- Passes a return spring's push to a pump plunger.
- Datum: the underside of a clip on the plunger. The cap sits against it from below.
- Plunger: 15.92 mm in diameter. The clip is 23 mm across.
- Spring: 34 mm outside, 27 mm inside, pushing up with 190 to 350 N. It must stay centred and clear of the plunger.
- At the bottom of the stroke, the pump barrel's top comes to 14.4 mm below the datum.
- Pedal plates pass close above, within 18 mm of the axis.
- One cap per pump, 1,500 pumps a year. Splashes of oil, indoor air.

This is a flanged ring: the flange takes the spring and a spigot centres it. The load is small, so I choose free-cutting steel for quick turning, with zinc against rust.

The flange is 35 mm in diameter, just over the spring's 34 mm, and 4 mm thick. Its upper edge is chamfered, which helps it pass under the pedal plates. The spigot is 26 mm in diameter, with 1 mm of play in the spring, and its lower edge is chamfered so that the coil slips on.

The whole cap is 11 mm long. That keeps 3.4 mm free above the barrel at the bottom of the stroke, and gives the 16 mm reamed bore enough length on the plunger to sit square. The bore slides on with 0.08 mm of play, and the spring holds the cap up against the clip.

The model, in OpenSCAD:

```openscad
// Spring cap.

$fn = 96;

PLUNGER_D = 16;
BARREL_D = 26;
SPRING_D = 34;
SPRING_CAP_T = 4;
SPRING_CAP_L = 11;

// A piece revolved about z from its [diameter, z] corners.
module turned(profile) {
    rotate_extrude()
        polygon([for (p = profile) [p[0] / 2, p[1]]]);
}

turned([
    [PLUNGER_D, 0],
    [SPRING_D, 0],
    [SPRING_D + 1, -0.5],
    [SPRING_D + 1, -SPRING_CAP_T],
    [BARREL_D, -SPRING_CAP_T],
    [BARREL_D, 1 - SPRING_CAP_L],
    [BARREL_D - 2, -SPRING_CAP_L],
    [PLUNGER_D, -SPRING_CAP_L],
]);
```
